Between the wheels on each side of a small robot, a cover hides the battery door on the left, and fuse holders and the radio receiver on the right; 600 are needed a year. The radio signal has to pass through it. It comes off for each battery change, with the payload in place. Measure x from mid-length, heights from the ground, and depth outward from the deck's skirt. The cover bears on this skirt, which is flat between heights 156 and 167 and rounds off into the deck above, with a radius of 4 mm. M4 nuts sit in the skirt's legs at x ±103.5, height 110. The fuse caps stand 2 mm out of the skirt's plane. Below height 110, the front tyres at full lock come within 118 mm of mid-length at the skirt and 104 mm at 25 mm depth; the rear tyres stay 130 mm away. The robot's width allows a depth of 92.5 mm. Wheels throw drips at it, from -20 to 50 °C.

A metal cover would shut in the radio, so the pod is plastic. I mould it in ABS and paint it. Its two ends mirror each other, so one mould serves both sides of the robot.

The pod is 246 mm long at the top and 58 mm deep. Its ends are swept back by 38 degrees in plan, which follows the tyres at full lock. Underneath, the belly rises outward at 35 degrees, so that drips run off and kerbs pass. A rounded shoulder leads into the roof. The ends and the screw pads bear on the skirt's flat, but the roof's edge, from height 167.2 to 170, lies on the round above it: only its inner corner touches, and a groove opens to 1.35 mm at the top, where drips and grit stay. To close it, the roof must come down by 3 mm, with POD_TOP at 167.

Walls are 2.8 mm, with inside corners of 1.5 mm. A shallow recess in the belly leaves 1.6 mm. At each end a triangular pocket, drafted by 2 degrees, reaches in to the skirt. It ends in a pad 3.5 mm thick with a 5 mm hole, so a short M4 screw can be reached straight from the side. Two screws free the pod for a battery change.

The part in CadQuery (millimetres):

```python
"""Side pod."""

import math
import cadquery as cq

DECK_Y = 110
POD_X, POD_Y, POD_TOP, POD_LOW = 123, 168, 170, 67
POD_SHOULDER, POD_BELLY = 148.5, 105.5
POD_SWEEP, POD_LEAN = 38, 6.3  # of the end facets, in plan and in side view
POD_WALL, POD_DRAFT = 2.5, 2
POD_FILLET = 1.5  # inside corners
POD_POCKET_FILLET = 1.25  # root of the tab that takes the screw
POD_POCKET = ((97.5, 111), (123, 140), (111, 69))  # x, z
POD_SCREW = (103.5, 110)
POD_EDGE = 110
POD_RECESS = ((57, 92.5), (84, 69), 1.2)
WIDE = {4: 5, 5: 5.8}  # clearance holes that meet bent or welded work
SIDES = (-1, 1)


def tan(degrees):
    return math.tan(math.radians(degrees))


def across(half):
    """An outline from its half at +x."""
    return [*half, *[(-x, y) for x, y in reversed(half) if x]]


def beyond(plane, offset):
    """A large block on the outer side of a plane."""
    return cq.Workplane(plane).workplane(offset=offset).rect(600, 600).extrude(300)


def flare(points, z, grow=0.0):
    """A sharp-cornered prism that widens outward from z by the draft."""
    height = POD_Y - DECK_Y
    outline = cq.Wire.makePolygon([cq.Vector(x, y, z) for x, y in points], close=True)
    if grow:
        outline = outline.offset2D(grow, "intersection")[0]
    mouth = outline.offset2D(height * tan(POD_DRAFT), "intersection")[0]
    mouth = mouth.translate(cq.Vector(0, 0, height))
    return cq.Workplane(obj=cq.Solid.makeLoft([outline, mouth]))


def pod_body(inset=0.0):
    """The outer shape of a pod, or the room in it. x along the robot, y up from the floor, z outward from the skirt."""
    reach = POD_Y - DECK_Y
    section = (
        cq.Workplane("ZY")
        .moveTo(-inset * 2, POD_TOP + inset * 2 * tan(POD_DRAFT))
        .lineTo(10, POD_TOP - 10 * tan(POD_DRAFT))
        .tangentArcPoint((reach, POD_SHOULDER), relative=False)
        .lineTo(reach, POD_BELLY)
        .lineTo(3, POD_LOW)
        .lineTo(-inset * 2, POD_LOW - (3 + inset * 2) * tan(POD_DRAFT))
        .close()
    )
    if inset:
        section = section.offset2D(-inset, "intersection")
    body = section.extrude(POD_X + 10, both=True)
    for way in SIDES:
        facet = cq.Plane(origin=(way * POD_X, POD_TOP, 0), normal=(way, -tan(POD_LEAN), tan(POD_SWEEP)))
        body = body.cut(beyond(facet, -inset))
    return body


def pod_pocket(way, grow=0.0):
    """The screw pocket at one end of a pod, or the block of wall round it."""
    apex, high, low = (cq.Vector(way * x, z) for x, z in POD_POCKET)
    far_high = apex + (high - apex) * 2
    far_low = apex + (low - apex) * 2
    pocket = flare(
        [(apex.x, apex.y), (far_high.x, far_high.y), (way * 2 * POD_X, apex.y), (far_low.x, far_low.y)],
        POD_WALL - 3 * grow,
        grow,
    )
    if not grow:
        corner = cq.Vertex.makeVertex(apex.x, apex.y, POD_WALL)
        pocket = pocket.edges().filter(lambda edge: edge.distance(corner) < 0.1).fillet(POD_POCKET_FILLET)
    return pocket


def pod_outside():
    (top_x, top_z), (low_x, low_z), depth = POD_RECESS
    belly = cq.Plane(origin=(0, POD_LOW, 3), normal=(0, DECK_Y + 3 - POD_Y, POD_BELLY - POD_LOW))
    outside = pod_body()
    apex, high, low = (cq.Vector(x, z) for x, z in POD_POCKET)
    crossing = [apex + (end - apex) * ((POD_EDGE - apex.x) / (end.x - apex.x)) for end in (high, low)]
    window = (
        crossing[0] - cq.Vector(0, 0.5),
        high + (high - apex) - cq.Vector(0, 0.5),
        low + (low - apex) + cq.Vector(0.5, 0),
        crossing[1] + cq.Vector(0, 1.6),
    )
    for way in SIDES:
        outside = outside.cut(pod_pocket(way))
        # the skirt's tab shows here
        outside = outside.cut(
            cq.Workplane("XY")
            .polyline([(way * p.x, p.y) for p in window])
            .close()
            .extrude(POD_WALL + POD_POCKET_FILLET)
        )
        x, y = way * POD_SCREW[0], POD_SCREW[1]
        pad = cq.Solid.makeCone(4.6, 4.4, 1, cq.Vector(x, y, POD_WALL), cq.Vector(0, 0, 1))
        outside = outside.union(cq.Workplane(obj=pad))
        outside = outside.cut(cq.Workplane("XY").center(x, y).circle(WIDE[4] / 2).extrude(POD_WALL + 1))
    # recess in the belly
    recess = flare(across([(top_x, top_z - 1), (2 * low_x - top_x, 2 * low_z - top_z)]), 3.5)
    return outside.cut(recess.intersect(beyond(belly, -depth)))


room = pod_body(POD_WALL + 0.3)
for way in SIDES:
    room = room.cut(pod_pocket(way, POD_WALL))
# the edges of the room that reach above the parting at z = 0
room = room.edges().filter(lambda edge: edge.BoundingBox().zmax > 0.1).fillet(POD_FILLET)

result = pod_outside().cut(room)
```
